Design the open-topped body of a 1U rack enclosure for fibre splices, used in dry rooms: 4,000 a year, under 2.1 kg, from a shop without a welder. In mm from the middle of its front edge, underneath (x across, y back, z up), it takes brackets on outer faces 438 apart (M4 at y 17 and 92, z 20.3), a front plate (M4 at x ±201.5, z 7.3 and 33.3) whose upright 21 × 1.5 label slots at x ±211.5 stay clear, a 5 mm clinch stud at y 180, a cassette with 4.6 mm locating holes 35 either side of it, M8 anchor screws at x ±173, y 159, and a 1 mm lid lying at z 39.6 (M3 in the back, x ±82, z 34). Cables enter the back at z 20.8 through holes of 20.5 at x ±154 and 25.5 at x ±194.5, open upward 17 and 21 wide, and pull rearward with 150 N there or at an anchor.

Without welding, the body has to be one blank whose corners support each other. It is DC01 steel, turret-punched, folded and powder coated with the threads bare. At 1.5 mm it weighs about 1.8 kg; 2 mm would come to 2.4.

The sides fold inward at the top into 9 mm lips, which carry the lid. At the front they return as 24 mm tabs for the plate's screws, with a 22 × 3 window behind each label slot. At the back, 7 mm tabs stand 0.3 mm behind the rear wall, so a cable's pull at an outer entry brings the wall to rest on them rather than opening its bend. The open mouths part the inner entries from the tabs, and there the bend alone takes the pull: 150 N at 20 mm above the floor is 3 N m, which spread over some 70 mm of wall makes about 114 N/mm², against a yield of at least 140 for DC01.

Sheet of 1.5 mm is thin for a thread, so drawn collars bring the M4 holes to 3 mm of depth and the M3 holes to 2.8. Two half-sheared pegs, 4 mm across and 0.9 high, locate the cassette with no extra part. Reliefs at the corners keep the folds from tearing into each other.

The part in FreeCAD (millimetres):

```python
"""Tray."""

import FreeCAD as App
import Part
from FreeCAD import Vector

RACK_H = 43.6
MID_Z = RACK_H / 2
EAR_Y = -4
SETBACK_FIRST = 21
SETBACK_PITCH = 25
T, BEND_R = 1.5, 1.2  # floor and rear wall bear the cable's pull of 150 N
TRAY_W, TRAY_D, TRAY_H, LIP_W = 438, 260, 39.6, 9  # a 1 mm dust lid slides on the lips and under the front plate's flange
TRAY_Z = 1.5  # the plate's lower flange and the heads under the floor stay inside the rack unit
AXIS_Z = MID_Z - TRAY_Z
CORNER_GAP, RELIEF, TAB_W = 0.3, 3, 24
FLOOR_EDGE, LIP_Y, REAR_TAB_W = 0.6, 6.4, 7
FRONT_SCREW_X = 201.5
FRONT_SCREW_PITCH = 26
SIDE_SCREW_Y = [EAR_Y + SETBACK_FIRST + k * SETBACK_PITCH for k in (0, 3)]
LID_SCREW_X, LID_SCREW_Z = 82, 34
COLLAR_H = {3: 1.3, 4: 1.5}  # drawn and tapped collars by thread
ENTRY_Z = 20.8  # an M25 locknut, 37.4 across, fits between floor and lid
ENTRIES = {20: dict(x=154, hole=20.5, mouth=17), 25: dict(x=194.5, hole=25.5, mouth=21)}  # EN 62444, M20 and M25
STUD_Y = 180
STUD_D = 5
KEY_X, KEY_D, KEY_H = 35, 4, 0.9  # half-sheared pegs keep the cassette from turning
STRIP_SLOT_X = 211.5
STRIP_WINDOW = (22, 3)  # in the tray's tab behind each slot
POST_X = 173
POST_Y = 159
CLEAR_M8 = 8.4
SIDES = (-1, 1)


def strip(line, thickness, radius, sweep):
    """A bent strip, from its middle line with square bends that all turn the same way."""
    points = [Vector(*p) for p in line]
    half = thickness / 2
    bends = []
    for a, b, c in zip(points, points[1:], points[2:]):
        u, v = (b - a).normalize(), (c - b).normalize()
        bends.append((b + (v - u) * radius, u, v))
    first, last = bends[0][2] * half, bends[-1][1] * half

    start = points[0] - first
    at = start
    section = []
    for centre, u, v in bends:  # outside of the bends
        r = radius + half
        p, q = centre - v * r, centre + u * r
        section += [Part.LineSegment(at, p), Part.Arc(p, centre + (u - v).normalize() * r, q)]
        at = q
    for p in (points[-1] + last, points[-1] - last):
        section.append(Part.LineSegment(at, p))
        at = p
    for centre, u, v in reversed(bends):  # inside of the bends
        r = radius - half
        p, q = centre + u * r, centre - v * r
        section += [Part.LineSegment(at, p), Part.Arc(p, centre + (u - v).normalize() * r, q)]
        at = q
    end = points[0] + first
    section += [Part.LineSegment(at, end), Part.LineSegment(end, start)]
    return Part.Face(Part.Wire([s.toShape() for s in section])).extrude(sweep)


x, y, m = TRAY_W / 2, TRAY_D, T / 2

# a side and its lip
tray = strip(
    [
        (x - RELIEF, RELIEF, m),
        (x - m, RELIEF, m),
        (x - m, RELIEF, TRAY_H - m),
        (x - LIP_W, RELIEF, TRAY_H - m),
    ],
    T,
    BEND_R + m,
    Vector(0, y - T - CORNER_GAP - RELIEF, 0),
)

# bend reliefs
tray = tray.cut(Part.makeBox(2 * LIP_W, 2 * LIP_Y, 2 * RELIEF, Vector(x - LIP_W, -LIP_Y, TRAY_H - RELIEF)))
tray = tray.cut(Part.makeBox(2 * RELIEF, 2 * RELIEF, 2 * RELIEF, Vector(x - RELIEF, y - RELIEF, -RELIEF)))

# half the floor and the rear wall
tray = tray.fuse(
    strip([(0, FLOOR_EDGE, m), (0, y - m, m), (0, y - m, TRAY_H)], T, BEND_R + m, Vector(x - RELIEF, 0, 0))
)

# front tab
tray = tray.fuse(
    strip(
        [(x - m, RELIEF, RELIEF), (x - m, m, RELIEF), (x - TAB_W, m, RELIEF)],
        T,
        BEND_R + m,
        Vector(0, 0, 2 * (AXIS_Z - RELIEF)),
    )
)
r = STRIP_WINDOW[1] / 2
low, high = [AXIS_Z + s * (STRIP_WINDOW[0] / 2 - r) for s in SIDES]
a, b = Vector(STRIP_SLOT_X + r, 0, low), Vector(STRIP_SLOT_X + r, 0, high)
c, d = Vector(STRIP_SLOT_X - r, 0, high), Vector(STRIP_SLOT_X - r, 0, low)
window = [
    Part.LineSegment(a, b),
    Part.Arc(b, Vector(STRIP_SLOT_X, 0, high + r), c),
    Part.LineSegment(c, d),
    Part.Arc(d, Vector(STRIP_SLOT_X, 0, low - r), a),
]
tray = tray.cut(Part.Face(Part.Wire([s.toShape() for s in window])).extrude(Vector(0, T, 0)))

# a tab backs the rear wall's end against the cable's pull
tray = tray.fuse(
    strip(
        [
            (x - m, y - RELIEF, RELIEF),
            (x - m, y + CORNER_GAP + m, RELIEF),
            (x - REAR_TAB_W, y + CORNER_GAP + m, RELIEF),
        ],
        T,
        BEND_R + m,
        Vector(0, 0, TRAY_H - 2 * RELIEF),
    )
)

# cable entries, open to the top
for entry in ENTRIES.values():
    hole = Part.makeCylinder(entry["hole"] / 2, T, Vector(entry["x"], y - T, ENTRY_Z), Vector(0, 1, 0))
    mouth = Part.makeBox(entry["mouth"], T, TRAY_H, Vector(entry["x"] - entry["mouth"] / 2, y - T, ENTRY_Z))
    tray = tray.cut(hole).cut(mouth)

tapped = [(4, (FRONT_SCREW_X, 0, AXIS_Z + s * FRONT_SCREW_PITCH / 2), (0, 1, 0)) for s in SIDES]
tapped += [(4, (x, at, AXIS_Z), (-1, 0, 0)) for at in SIDE_SCREW_Y]
tapped += [(3, (LID_SCREW_X, y, LID_SCREW_Z), (0, -1, 0))]
for thread, origin, normal in tapped:
    length = T + COLLAR_H[thread]
    tray = tray.fuse(Part.makeCylinder((thread + T) / 2, length, Vector(*origin), Vector(*normal)))
    tray = tray.cut(Part.makeCylinder(thread / 2, length, Vector(*origin), Vector(*normal)))

key = Vector(KEY_X, STUD_Y, 0)
tray = tray.fuse(Part.makeCylinder(KEY_D / 2, T + KEY_H, key))
tray = tray.cut(Part.makeCylinder(KEY_D / 2, KEY_H, key))

tray = tray.cut(Part.makeCylinder(CLEAR_M8 / 2, T, Vector(POST_X, POST_Y, 0)))
tray = tray.removeSplitter()
tray = tray.fuse(tray.mirror(Vector(0, 0, 0), Vector(1, 0, 0))).removeSplitter()
tray = tray.cut(Part.makeCylinder(STUD_D / 2, T, Vector(0, STUD_Y, 0)))

result = tray
Part.show(result)
```
